A drone's motor shaft runs in two ball bearings, and propeller thrust can push it either way. This piece closes the shaft's lower end and holds the bearings' inner rings on it.

- Shaft: 12 mm, ending 1.5 mm inside the lower bearing's outer face, with an M4 thread in its end.
- Bearing: the inner ring is 15.8 mm across and turns with the shaft; the fixed outer ring starts at 16.2 mm.
- Clamp force about 2,000 N; thrust up to 64 N; 3,300 rpm.
- Below the bearing's face there is a recess 18 mm across and 2.8 mm deep, closed at the bottom. Nothing may touch it, the screw included.
- Damp air. 600 a year.

Only the inner ring may be touched, so the flange is 15.5 mm across: it covers nearly all of that ring and stays clear of the fixed one. Its contact ring has 76 mm², and 2,000 N make 26 MPa on it.

Height is tight. The flange is 2 mm thick, which leaves 0.8 mm to the bottom of the recess, and the M4 screw is countersunk flush, because any raised head would rub. The 9 mm countersink is 2.25 mm deep, more than the flange. A 1 mm spigot behind it gives the screw metal to bear on.

The spigot also centres the piece, at 11.94 mm in the bearing's 12 mm bore. It stops 0.5 mm short of the shaft's end, so the screw always clamps the rings and never just the shaft.

All of it is round, so it is turned and parted off. Stainless steel 303 cuts cleanly and doesn't rust against the bearing.

CAD program (CadQuery, mm):

```python
"""Shaft retainer."""

import cadquery as cq

CLEAR = {2: 2.4, 2.5: 2.9, 3: 3.4, 4: 4.5}
SHAFT_D = 12
RETAINER = (15.5, 2, 1)
RETAINER_SINK = 9

SINK_DEPTH = (RETAINER_SINK - CLEAR[4]) / 2
# The half section (radius, z) of a round piece, to revolve about z.
SHAFT_RETAINER = [(RETAINER_SINK / 2, -RETAINER[1]), (RETAINER[0] / 2, -RETAINER[1]), (RETAINER[0] / 2, 0), (SHAFT_D / 2 - 0.03, 0), (SHAFT_D / 2 - 0.03, RETAINER[2] - 0.3),
                  (SHAFT_D / 2 - 0.33, RETAINER[2]), (CLEAR[4] / 2, RETAINER[2]), (CLEAR[4] / 2, SINK_DEPTH - RETAINER[1])]

result = cq.Workplane("XZ").polyline(SHAFT_RETAINER).close().revolve(360, (0, 0), (0, 1))
```
